The inner end of an actuator's rod needs support inside its cover tube. Your part rides on the drive nut and slides 102 mm along the tube without turning.

The tube's bore is 46.6 mm, true to 0.15 mm. The nut offers a seat 30 mm across, between a 32 mm rim and a circlip 12.2 mm in front of it. With the rod fully in, the rim's front face, our datum, is only 2 mm from the gearbox wall behind.

Side load is small, about 50 N from friction in the mounting pins. Air must pass the part freely, or it will pump. Expect grease and -25 to +65 °C. Quantity: 10,000 a year.

Acetal slides on greased steel, and moulding suits the shape. The ring is 12 mm long, leaving 0.2 mm of play between rim and circlip. Its bore is 30.1 mm.

The outside is 46.2 mm, 0.4 mm under the tube. From 20 to 65 °C acetal grows about 0.2 mm more than the steel at this diameter, so it stays free even in a tube at the small end of its tolerance.

A solid ring this thick would sink and warp as it cooled. So it has a channel section: an inner and an outer wall joined by a web at the rear, all about 2.2 mm thick. Four 2.5 mm holes through the web let the air pass.

The gate sits on the back of the web. A vestige there has 2 mm of room to the gearbox, whereas on the rim it would scrape the tube.

The part in OpenSCAD (millimetres):

```openscad
// Nut guide.

$fn = 96;
eps = 0.01;

TUBE_D = 50.8;
TUBE_WALL = 2.1;
TUBE_BORE = TUBE_D - 2 * TUBE_WALL;
NUT_D = 30;
NUT_GUIDE_D = TUBE_BORE - 0.4;  // at full stroke its back is 53 mm from the front of a second guide, which holds the rod at the tube's mouth
NUT_GUIDE_L = 12;
GUIDE_WALL = 2.2;
GUIDE_HOLE = 2.5;

bore = NUT_D + 0.1;
outside = NUT_GUIDE_D;
draft = 0.25;
inner = bore + 2 * GUIDE_WALL;
outer = outside - 2 * GUIDE_WALL;

// The half section of a round piece, ready to revolve, from [diameter, z] points.
module section(profile) {
    polygon([for (p = profile) [p[0] / 2, p[1]]]);
}

module guide() {
    rotate_extrude()
        section([
            [bore, 0], [outside, 0],
            [outside - draft, NUT_GUIDE_L], [outer, NUT_GUIDE_L],
            [outer - draft, GUIDE_WALL], [inner + draft, GUIDE_WALL],
            [inner, NUT_GUIDE_L], [bore + draft, NUT_GUIDE_L]
        ]);
}

module holes() {
    for (a = [45 : 90 : 315])  // let the air through
        rotate([0, 0, a])
            translate([(bore + outside) / 4, 0, -eps])
                cylinder(d = GUIDE_HOLE, h = NUT_GUIDE_L);
}

difference() {
    guide();
    holes();
}
```
